Four of these contacts in each servo motor bring the supply and earth from the cable's plug to a circuit board inside the housing. Heights are from the motor's axis. The pin stands upright in a 0.55 mm hole through a plastic receptacle base, from 14.8 to 16.2 mm, inside a shroud that ends at 20.2 mm. The plug's crimp sockets take a 0.5 mm round pin. The board stands upright too, its faces 2.9 and 3.7 mm behind the pin's centreline, with a 0.8 mm solder hole at a height of 13.2 mm. Current peaks at 3 A, and the lower part is later buried in hot moulding compound; 80,000 are needed a year.

The two holes lie at right angles, so a straight pin won't do and one bend will. I cut it from 0.5 mm brass wire, which bends without cracking and solders well, and gild it for the plug's contact.

The upright leg is 6.2 mm and ends at a height of 19.4 mm, 0.8 mm inside the shroud's rim, where a knock can't reach it. Its tip is chamfered by 0.1 mm to lead into the socket. The other leg is 4.2 mm and stands 0.5 mm out of the board for the solder.

The bend has a radius of 1.2 mm at the centreline. It ends 0.4 mm below the receptacle's base, so only straight wire enters the hole. The pin is about 10 mm long and has some 3 milliohm, so 3 A heats it with less than 0.03 W.

The model, in CadQuery:

```python
"""Power pin. The origin is where the two legs' centrelines meet, 13.2 mm above the motor's axis; y is up and z points to the board."""

import cadquery as cq

PAD_AT = 25
PAD_L = 13.8
POWER_AT = PAD_AT + PAD_L / 2
SHEET_T, SHEETS = 0.5, 43
CORE_AT, CORE_L = 9.3, SHEETS * SHEET_T
INSULATOR_H = 4
RING_T = 0.8
RING_AT = CORE_AT + CORE_L + INSULATOR_H
PIN_D = 0.5
PIN_BEND_R = 1.2
PIN_POINT = 0.1
PIN_FOOT_Y = 13.2
PIN_TIP_Y = 19.4
PIN_PROUD = 0.5
PIN_LEG, PIN_FOOT = PIN_TIP_Y - PIN_FOOT_Y, RING_AT + RING_T + PIN_PROUD - POWER_AT


def make_power_pin():
    path = (
        cq.Workplane("YZ")
        .moveTo(PIN_LEG, 0)
        .lineTo(PIN_BEND_R, 0)
        .tangentArcPoint((0, PIN_BEND_R), relative=False)
        .lineTo(0, PIN_FOOT)
    )
    return (
        cq.Workplane("XZ", origin=(0, PIN_LEG, 0))
        .circle(PIN_D / 2)
        .sweep(path)
        .faces(">Y")
        .edges()
        .chamfer(PIN_POINT)
    )


result = make_power_pin()
```
